- **What it does:** ties the left and right landing loops of a spraying drone together, so that the feet don't spread on landing.
- **Position:** level, between two rising loop tubes of 25 mm diameter. Their axes cross the brace's line 430 mm apart, at 82° to it.
- **Held by:** a split clamp at each end, bored for 25 mm, reaching 55 mm inward from the loop tube's axis.
- **Load:** the loops lean 8°. With the whole 700 N weight on one side, the spreading force is 700 × tan 8° = about 100 N.
- **Surroundings:** mud, fertiliser, washing. The craft is over its mass target.
- **Yearly need:** 1,000.

The clamps fix the outside at 25 mm; wall, length and ends are free. I saw the brace from drawn 6061-T6 tube and anodise it all over against fertiliser.

The load is small: 100 N over 75 mm² is 1.3 MPa. Strength therefore doesn't set the wall, and mass does. A 1 mm wall gives 81 g, where 1.5 mm would give 120 g.

The length is 400 mm, so each end stops 15 mm from the loop tube's axis. The loop's surface is 12.5 mm from that axis, and its 82° slant brings it up to 14.3 mm out at the brace's edge. A plain square cut therefore clears it and no end needs notching. The clamp still grips 55 − 15 = 40 mm of tube.

There are no holes, so nothing weakens the tube and it can go in either way round.

The part in FreeCAD (millimetres):

```python
"""Cross brace."""

import math
import FreeCAD as App
import Part
from FreeCAD import Vector


def sin(angle):
    return math.sin(math.radians(angle))


LEG_D = 25
FOOT_X = 229
LOOP_LEAN = 8
BRACE_H, BRACE_SHORT, BRACE_WALL = 100, 15, 1
BRACE_L = 2 * round(FOOT_X - BRACE_H * sin(LOOP_LEAN) - BRACE_SHORT)

bore = LEG_D - 2 * BRACE_WALL
d = LEG_D
height = BRACE_L

result = Part.makeCylinder(d / 2, height).cut(Part.makeCylinder(bore / 2, height))
Part.show(result)
```
